When a microrobot's wing drive is put together, its actuator must be centred, kept from turning, and held a set distance short of home while other parts are glued on. One small part does all three, then stays in for good.

Measure from the insulator's rear face:
- Forward lie the insulator and the actuator's end cap, each 0.13 mm thick, with slots 0.91 mm long and 0.16 mm wide overall. Nothing may project past the cap.
- Behind lies the frame's back plate, 0.16 mm thick, with a slot of 1.31 × 0.16 mm on the same line. At home a 0.012 mm glue layer separates it from the insulator.
- Held against the plate from behind, the part must hold the actuator 0.14 mm forward of home. It must then let the actuator slide home.
- The cap is at the electrical return, and the plate counts as a conductor; the part must not join them.

40 are needed a year.

The part works as a gauge, so its lengths matter most. It is a flat blade in three steps, laser-cut from 0.13 mm G10 laminate, which insulates and slides in the 0.16 mm slots.

The tip is 0.75 mm wide and 0.26 mm long, so it passes through insulator and cap and ends flush. The neck is 1.15 mm wide. Its shoulder can't enter the 0.91 mm slot and stops on the insulator.

The neck's length sets the gauge: 0.012 for glue, 0.16 for the plate and 0.139 for the hold-off make 0.311 mm. The head, 1.8 mm wide and 0.25 mm long, can't pass the 1.31 mm slot, so once the tip is glued into the insulator, clipping the head to the plate fixes the actuator 0.14 mm forward. Without that glue the shoulder would only stop it from moving back. Released, the neck slides back through the plate, and is glued there when the actuator is home. The front corners of tip and neck are chamfered 0.05 mm to find the slots.

CAD program (build123d, mm):

```python
"""Actuator key."""

from build123d import *

CARBON = 0.16
GLASS = 0.13
BOND = 0.012  # the sheet adhesive or glue between two layers
LEAD_IN = 0.05
TONGUE_W = 1.15
KEY_W = 0.75  # the tenon that centres and clocks a cap
KEY_HEAD = (0.25, 1.8)  # length and width
PRESTRETCH = 0.05  # at rest the wing drive's bent flexures stretch the actuator by so much
MAIN_GAPS = (1.5, 1.2, 0.3)  # free lengths of the ground, drive and input flexures that link the actuator to the wing
CRANK = 0.5
BIAS = 10  # the wing rests so far from mid-stroke, since the actuator only lengthens


def stagger(gaps):
    """How far the drive flexure lies outward of the ground flexure."""
    return (gaps[0] - gaps[1]) / 2


def drive_pivot(gaps, crank, angle):
    return Vector(stagger(gaps), crank).rotate(Axis.Z, angle)


MAIN_PIVOT = drive_pivot(MAIN_GAPS, CRANK, BIAS)
PULL = stagger(MAIN_GAPS) - MAIN_PIVOT.X  # how far the actuator's moving front end, at rest, stands short of mid-stroke
KEY_NECK = BOND + CARBON + PULL + PRESTRETCH  # lets the actuator slide by the last two in the back plate while it is fitted


def blade(start, *steps):
    """A glass-fibre blade along x that widens in steps (length, width) from its point; each step that enters a slot has a lead-in."""
    with BuildPart() as piece:
        for length, width in steps:
            with BuildSketch() as step:
                with Locations((start, 0)):
                    Rectangle(length, width, align=(Align.MIN, Align.CENTER))
                if width <= TONGUE_W:
                    chamfer(step.vertices().group_by(Axis.X)[0], LEAD_IN)
            extrude(amount=GLASS)
            start += length
    return piece.part


result = blade(-2 * GLASS, (2 * GLASS, KEY_W), (KEY_NECK, TONGUE_W), KEY_HEAD)
```
